Two upright 3 mm LEDs at (±16, -67.9) light the nose of a toy quadcopter through openings in its chin, each within x 9.5 to 21.2 and y -70.6 to -65.2 on either side; the chin's inner face is at z 16.2. The part that passes their light must also keep a hand-tilted camera in place: its 3 mm pins lie on the axis y -61, z 8.5, from x 7.5 to 10.5 on each side, in slots open at the top. The slots are in the side walls of the camera's niche, which is open through the chin from x -8.2 to 8.2 and y -67.2 to -52.3. It has to stop the camera when level, with its top at z 13.75, and when looking straight down, when a lug on its back at x 3 stands up to z 15.5 with its front face 4 mm ahead of the axis. The top shell closes over it at about z 29; 200,000 a year, dry use.

Light has to pass and a finger's push on the camera has to be borne, so I mould it in smoked PC, which is clear and tough.

Both lamps hang from one 1 mm flange that lies on the chin, so a single piece drops in from above. Each lamp stands out below the chin to z 11.3 and has six flutes at 1.6 mm pitch on its front. The LED sits in a pocket 3.06 mm across at its floor.

A keeper on each side reaches down to 0.1 mm above the camera's pin and closes its slot. Above it a fin rises to 0.1 mm under the top shell, which holds the whole piece down without screws.

One small lug at x 3 ends the tilt both ways. Its underside meets the level camera's top, and its rear face meets the camera's own lug when the camera looks down.

The part in CadQuery (millimetres):

```python
"""Lamp lens."""

import math
import cadquery as cq

WALL = 1.0
DRAFT = 1.0
CORE_DRAFT = 0.7
TAIL_Y = 73
SIDE_X = 29.7
CROWN_Y, CROWN_Z, CROWN_ALONG_R, CROWN_ACROSS_R = -8, 34.3, 400, 180
CHIN_Z = 15.2
CAMERA_Y = -61
CAMERA_Z = 8.5
CAMERA_W = 15
CAMERA_H = 10.5
TRUNNION_D = 3
RING_GAP = 0.7
TILT_STOP = 4
TILT_LUG_X = 3
KEEPER_X, KEEPER_T, KEEPER_GAP = 8.5, 1.0, 0.1
NICHE_X = CAMERA_W / 2 + RING_GAP
NICHE_Y0 = -67.2
LAMP_PLAN = [(9.6, -70.5), (19.2, -70.5), (21, -68), (17.6, -65.3), (9.6, -65.3)]
LAMP_Z, FLUTE_PITCH, FLUTE_D, FLUTES = 11.3, 1.6, 0.9, 6
LED_AT, LED_D = (16, -67.9), 3
LAMP_FLANGE_Z = CHIN_Z + 2 * WALL


def lean(height, draft=DRAFT):
    return abs(height) * math.tan(math.radians(draft))


def rectangle(x0, x1, y0, y1):
    return [(x0, y0), (x1, y0), (x1, y1), (x0, y1)]


def mitre(corners, k, inset):
    """Where corner k lies when every side is moved in by inset."""
    last, point, following = (cq.Vector(*corners[i % len(corners)]) for i in (k - 1, k, k + 1))
    before, after = (point - last).normalized(), (following - point).normalized()
    inward = cq.Vector(0, 0, 1).cross(before + after).normalized()
    moved = point + inward * (inset / math.cos(before.getAngle(after) / 2))
    return moved.x, moved.y


def plan(corners, z, inset=0):
    """A level outline through anticlockwise corners, every side moved in by inset."""
    points = [cq.Vector(*mitre(corners, k, inset), z) for k in range(len(corners))]
    return cq.Wire.makePolygon(points, close=True)


def stack(corners, *levels):
    """A solid through one outline at several levels (z, inset)."""
    return cq.Workplane(obj=cq.Solid.makeLoft([plan(corners, z, inset) for z, inset in levels], True))


def turned(*profile):
    """A round solid about z through the points (diameter, z) of its outside."""
    points = [(0, profile[0][1]), *[(d / 2, z) for d, z in profile], (0, profile[-1][1])]
    return cq.Workplane("XZ").polyline(points).close().revolve(360, (0, 0, 0), (0, 1, 0))


def boss(d, tip, root, draft=CORE_DRAFT):
    """A round boss or hole, d across at the height tip and wider toward the height root."""
    return turned((d, tip), (d + 2 * lean(root - tip, draft), root))


def rib(x0, x1, y0, y1, tip, root, draft=CORE_DRAFT):
    """A rib or slot of this size at the height tip, and thicker toward the height root."""
    return stack(rectangle(x0, x1, y0, y1), (tip, 0), (root, -lean(root - tip, draft)))


def flared_rib(*levels, x, thick):
    """A rib along y, through levels (z, y0, y1) from its tip to its root."""
    outlines = [
        plan(rectangle(x - thick / 2, x + thick / 2, y0, y1), z, -lean(z - levels[0][0], CORE_DRAFT))
        for z, y0, y1 in levels
    ]
    return cq.Workplane(obj=cq.Solid.makeLoft(outlines, True))


def crown_height(x, y):
    return CROWN_Z - x**2 / (2 * CROWN_ACROSS_R) - (y - CROWN_Y) ** 2 / (2 * CROWN_ALONG_R)


def crown(inset):
    """All that lies under the doubly curved top of the body."""
    reach, length = SIDE_X + 5, TAIL_Y + 10
    sections = []
    for y in (CROWN_Y - length, CROWN_Y, CROWN_Y + length):
        side, middle = crown_height(reach, y) - inset, crown_height(0, y) - inset
        section = (
            cq.Workplane("XZ", origin=(0, y, 0))
            .moveTo(-reach, side)
            .bezier([(0, 2 * middle - side), (reach, side)], includeCurrent=True)
            .lineTo(reach, 0)
            .lineTo(-reach, 0)
            .close()
        )
        sections.append(section.val())
    return cq.Workplane(obj=cq.Solid.makeLoft(sections))


def make_lamp_lens():
    """Two fluted lamps on a bridge that lies on the chin. It also keeps the camera in its slots and ends its tilt."""
    (x0, y0), (x1, _), side, (x2, y1) = LAMP_PLAN[:4]
    chin, keeper, stop_y = CHIN_Z + WALL, TRUNNION_D / 2 - 0.15, CAMERA_Y - TILT_STOP - 0.03

    lamp = stack(LAMP_PLAN, (chin, 0), (LAMP_Z + 0.5, lean(chin - LAMP_Z)), (LAMP_Z, 0.5))
    flute = boss(FLUTE_D, CHIN_Z, LAMP_Z - 1, DRAFT)
    for k in range(FLUTES):
        lamp = lamp.cut(flute.translate((x1 - 0.6 - k * FLUTE_PITCH, y0 - 0.1, 0)))
    flange = [(0, y0), (x1, y0), side, (x2, y1), (x2, y1 + 1.2), (x0 + 2, y1 + 1.2), (x0 + 0.4, CAMERA_Y + keeper + 0.3),
              (NICHE_X, CAMERA_Y + keeper + 0.3), (NICHE_X, NICHE_Y0 - 0.4), (0, NICHE_Y0 - 0.4)]
    lamp = lamp.union(cq.Workplane("XY", origin=(0, 0, chin)).polyline(flange).close().extrude(WALL))

    # a keeper reaches down to the camera's trunnion, and a fin up to the top shell, which holds all of it down
    lamp = lamp.union(rib(KEEPER_X, KEEPER_X + KEEPER_T, CAMERA_Y - keeper, CAMERA_Y + keeper, CAMERA_Z + TRUNNION_D / 2 + KEEPER_GAP, chin))
    fin = flared_rib((CROWN_Z - 4, CAMERA_Y - 4.5, CAMERA_Y - 1.5), (LAMP_FLANGE_Z, CAMERA_Y - 5, CAMERA_Y + keeper), x=KEEPER_X + KEEPER_T / 2, thick=KEEPER_T)
    lamp = lamp.union(fin.intersect(crown(WALL + KEEPER_GAP)))

    led = turned((LED_D + 0.06, LAMP_Z + WALL), (LED_D + 0.18, LAMP_FLANGE_Z - 0.3), (LED_D + 0.5, LAMP_FLANGE_Z))
    lamp = lamp.cut(led.translate((*LED_AT, 0)))
    lamp = lamp.cut(rib(x0 + 1.2, LED_AT[0] - 2.6, y0 + 1.5, y1 - 1.2, LAMP_Z + 1.2, LAMP_FLANGE_Z))

    lens = lamp.mirror("YZ", union=True)

    # the stop of the camera's tilt
    lug_z = CAMERA_Z + CAMERA_H / 2 + 0.02
    bridge = cq.Workplane("XY", origin=(TILT_LUG_X - 1.5, NICHE_Y0 - 0.4, chin)).box(
        3, stop_y - NICHE_Y0 + 0.4, WALL, centered=False
    )
    lug = cq.Workplane("XY", origin=(TILT_LUG_X - 0.8, NICHE_Y0 + 0.3, lug_z)).box(
        1.6, stop_y - NICHE_Y0 - 0.3, chin - lug_z, centered=False
    )
    return lens.union(bridge).union(lug)


result = make_lamp_lens()
```
